- Carries the washable cloth of one wiping pad and comes off its drive wheel by hand, cloth and all. It may be put back at any angle.
- Datum: pad axis, glass at Z 0.
- Drive wheel: 97.7 across, top face at Z 19, rim's foot at Z 9.5. Six lugs, 60 degrees apart, are 8 wide and reach radius 50.8. Each comes to a point at Z 13.8, with ramps at 40 degrees to the glass.
- Body: its flat underside lies at Z 23 over the collar, and the pad turns under it without touching.
- Cloth: 6 mm pile; the covered pad is to be 140 across and 22 high, with rounded edges. Its elastic hem needs something to close round at about radius 51.
- Air is drawn up through the middle. Suction should act on a circle of at least 110.
- Loads: 1.7 N m peak from the wheel; about 28 N presses the pad on the glass.
- Wet, with detergent. 100,000 a year.

Changing a cloth without tools means a snap that lets go to a pull. I mould it in one piece of ABS, and the collar itself supplies the springs. Slits free six fingers, about 8.5 wide, whose barbs reach 0.65 over the wheel's edge. With 9.4 of free length and 1.6 at the root, they strain about 2 % in passing. The barbs' undersides slope at 45 degrees, so a pull opens them. Pins through windows in the sole form those undersides, so the mould needs no slide; the windows must be sealed afterwards.

Eighteen flared notches, three for each lug, meet in ridges, so the lugs slide in at any angle. At 1.7 N m each lug pushes with only 6 N.

The sole is recessed 1.5 inside radius 55 and presses the pile only outside it. The wheel stands on a ledge at Z 9.5, open inside radius 44 for air. Twelve ribs support the cloth round the collar.

CAD program (build123d, mm):

```python
"""Mop holder."""

import math
from build123d import *

PAD_R = 70
PAD_H, PILE = 22, 6  # both with the pile standing free, not pressed on the glass
PAD_SOLE_R = 13
COLLAR_R, COLLAR_T, COLLAR_Z, LEDGE_R = 49, 2.1, 22.2, 44
LAND_R, SOLE_RECESS = 55, 1.5  # the holder presses the pile only outside this radius, so that the suction acts on a circle of 115
LEDGE_UNDER = PILE + SOLE_RECESS
FINGERS = 6
FINGER_W = 8.6
FINGER_LEAN = 3
SLIT_W = 1.4
BARB_R = 48.2
NOTCHES, LUG_W, LUG_RAMP = 18, 8, 40  # pointed lugs find the collar's flared notches at any angle
WHEEL_Z = 19
SKIN = 2
RIB = 1.3
DRAFT, SHUT_OFF = 0.7, 4  # the lean of walls, and of windows' edges where a mould's halves shut on each other
CUT, CLIP = Mode.SUBTRACT, Mode.INTERSECT


def tan(degrees):
    return math.tan(math.radians(degrees))


def drafted(sketch, root, end, lean=DRAFT):
    """The sketch raised from height root to end, narrowing by the draft."""
    prisms = [Solid.extrude(face.moved(Pos(0, 0, root)), (0, 0, end - root)) for face in sketch.faces()]
    return [p.draft([f for f in p.faces() if abs(f.normal_at().Z) < 0.5], Plane((0, 0, root), z_dir=(0, 0, end - root)), lean) for p in prisms]


def block(x0, x1, y0, y1, root, end):
    """A drafted block."""
    with BuildSketch() as plan:
        with Locations(((x0 + x1) / 2, (y0 + y1) / 2)):
            Rectangle(x1 - x0, y1 - y0)
    return drafted(plan.sketch, root, end)[0]


def finger_windows():
    """The room under each finger's barb, open through the holder's sole; it narrows upward on all sides. The barb's 45 degree ramp lets go to a hand's pull."""
    low, top, inner, half = PILE - 1, WHEEL_Z + 0.9, BARB_R - 0.8, FINGER_W / 2 + 0.1
    flare, knee = (top - low) * tan(SHUT_OFF), (COLLAR_R + 0.15, WHEEL_Z - 0.2)
    with BuildPart() as window:
        with BuildSketch(Plane.XZ):
            Polygon((inner - flare, low), (knee[0] + (knee[1] - low) * tan(FINGER_LEAN), low), knee, (BARB_R - 0.15, top), (inner, top), align=None)
        extrude(amount=FINGER_W, both=True)
        add(radial_bar([(half + flare, low), (half, top)], LEDGE_R, COLLAR_R + 1), mode=CLIP)
    return [window.part.rotate(Axis.Z, 360 * k / FINGERS) for k in range(FINGERS)]


def sole_step(depth):
    """The two corners, from the inside outward, of the slope between the holder's recessed sole and its land, so deep in the wall."""
    shift = depth * tan(22.5)
    return [(LAND_R - SOLE_RECESS + shift, LEDGE_UNDER + depth), (LAND_R + shift, PILE + depth)]


def lug_outline(play):
    """The corners (across, height) of one side of a pointed lug, from its tip up to its flank."""
    half, shoulder = LUG_W / 2 + play, WHEEL_Z - SKIN - play
    return [(0.2 + play, shoulder - (LUG_W / 2 - 0.2) * tan(LUG_RAMP)), (half, shoulder)]


def radial_bar(side, r0, r1):
    """A bar along X from r0 to r1, whose section is this side and its mirror image."""
    with BuildPart() as bar:
        with BuildSketch(Plane.YZ.offset(r0)):
            Polygon(*side, *[(-y, z) for y, z in side[::-1]], align=None)
        extrude(amount=r1 - r0)
    return bar.part


sole, rim, knee = LEDGE_UNDER + SKIN, PAD_R - PILE, PAD_R - PAD_SOLE_R
outer, lean = COLLAR_R + COLLAR_T, (COLLAR_Z - sole) * tan(DRAFT)
flank, mouth = LUG_W / 2 + 0.3, COLLAR_R * math.sin(math.pi / NOTCHES) - 0.1  # the mouths of the notches meet in ridges
notch = [*lug_outline(0.25), (flank, COLLAR_Z - (mouth - flank) * tan(LUG_RAMP)), (mouth, COLLAR_Z), (mouth, COLLAR_Z + 1)]
with BuildPart() as rib:  # the cloth is drawn over these
    with BuildSketch(Plane.XZ) as side:
        Polygon((outer - 1, sole - 1), *sole_step(1), (knee + 1, PILE + 1), (rim - 1.2, PAD_SOLE_R - 2), (rim - 1, PAD_H - PILE), (outer - 1, PAD_H - PILE), align=None)
        fillet(side.vertices().group_by(Axis.Y)[-1].sort_by(Axis.X)[-1], 2.5)
    extrude(amount=RIB, both=True)
    add(block(0, PAD_R, -RIB / 2 - 0.1, RIB / 2 + 0.1, PILE, COLLAR_Z), mode=CLIP)
with BuildPart() as barb:
    with BuildSketch(Plane.XZ):
        Polygon((COLLAR_R + 0.6, WHEEL_Z - 1), (COLLAR_R + 0.6, COLLAR_Z), (COLLAR_R + 0.3, COLLAR_Z), (BARB_R, WHEEL_Z + 1.2), (BARB_R, WHEEL_Z - 1), align=None)
    extrude(amount=FINGER_W / 2 + 0.3, both=True)
with BuildPart() as holder:
    with BuildSketch(Plane.XZ):
        with BuildLine():
            Polyline((knee, PILE + SKIN), *sole_step(SKIN)[::-1], (outer + 0.1, sole), (outer + 0.1 - lean, COLLAR_Z), (COLLAR_R + lean, COLLAR_Z), (COLLAR_R, sole),
                     (LEDGE_R, sole), (LEDGE_R, LEDGE_UNDER), *sole_step(0), (knee, PILE))
            RadiusArc((knee, PILE), (rim, PAD_SOLE_R), knee - rim)
            Line((rim, PAD_SOLE_R), (rim - SKIN, PAD_SOLE_R))
            RadiusArc((rim - SKIN, PAD_SOLE_R), (knee, PILE + SKIN), rim - SKIN - knee)
        make_face()
    revolve()
    for way in (1, -1):  # behind the teeth on either side of each finger
        with PolarLocations(0, FINGERS, way * 360 / NOTCHES):
            add(rib.part)
    with PolarLocations(0, FINGERS):
        add(barb.part)
    add(finger_windows(), mode=CUT)
    for y in (FINGER_W / 2, -FINGER_W / 2 - SLIT_W):
        with PolarLocations(0, FINGERS):
            add(block(BARB_R - 1, outer + 1, y - 0.15, y + SLIT_W + 0.15, COLLAR_Z + 1, sole + 0.6), mode=CUT)
    with PolarLocations(0, NOTCHES, 180 / NOTCHES):  # any of them takes a lug of the wheel
        add(radial_bar(notch, BARB_R - 2, outer + 1), mode=CUT)

result = holder.part
```
